We need a small sprung pin that presses an air valve at the end of a blade's stroke and then gives way, so that the valve never acts as an end stop.

It slides in a bush with an 8 mm bore, 8 mm long, flush with the underside of a moving arm. Above the bush is a 9.8 mm bore, another 5 mm deep. The pin goes in before the bush is pressed home. Its spring is 6 mm outside, 23.5 mm long when free, 5 N/mm, and bears on the bore's roof.

The valve's plunger is 5 mm across, takes 26 N to press, moves 3 mm and has switched after 2.4. At the bottom of the stroke the arm's underside stops 4.5 mm above the fully pressed plunger, give or take 1.5 mm of setting. Keep the force on the valve under 60 N. Conditions are damp and soapy; 200 a year.

Small, round and damp: I turn it from stainless 303, which cuts freely and needs no coating.

The body is 7.95 mm, a running fit in the bush, and 14.5 mm long. A 9.4 x 1 mm flange at the top rests on the bush and keeps the pin in. The pin then stands 5.5 mm out of the arm, so at the nominal setting it presses the plunger home and gives 1 mm. At one end of the setting it gives 2.5 mm. At the other it still moves the plunger 2.5 mm, just past switching.

The 5 mm above the bush, less the flange, leaves 4 mm of travel. A pocket 6.3 mm wide and 13 mm deep holds the spring at 17 mm, so it presses with 6.5 x 5 = 33 N at rest, more than the valve needs. Fully pushed in, it reaches 53 N.

The model, in build123d:

```python
"""Tappet. Stands on the face that meets the plunger; its spring holds its flange on the bush."""

from build123d import *

LEAD_IN = 0.3  # chamfer round the end that meets the plunger
TAPPET_BUSH = (8, 10, 8)  # wrapped bush, pressed in flush: bore, outside (H7), length
TAPPET_D, TAPPET_FLANGE, TAPPET_FLANGE_T = TAPPET_BUSH[0] - 0.05, 9.4, 1
TAPPET_OUT = 5.5
TAPPET_L = TAPPET_OUT + TAPPET_BUSH[2] + TAPPET_FLANGE_T
TAPPET_POCKET = (6.3, 13)  # diameter, depth
UP = (Align.CENTER, Align.CENTER, Align.MIN)
DOWN = (Align.CENTER, Align.CENTER, Align.MAX)

with BuildPart() as tappet:
    Cylinder(TAPPET_D / 2, TAPPET_L, align=UP)
    chamfer(tappet.faces().sort_by(Axis.Z)[0].edges(), LEAD_IN)
    with Locations((0, 0, TAPPET_L)):
        Cylinder(TAPPET_FLANGE / 2, TAPPET_FLANGE_T, align=DOWN)
        Hole(TAPPET_POCKET[0] / 2, TAPPET_POCKET[1])

result = tappet.part
```
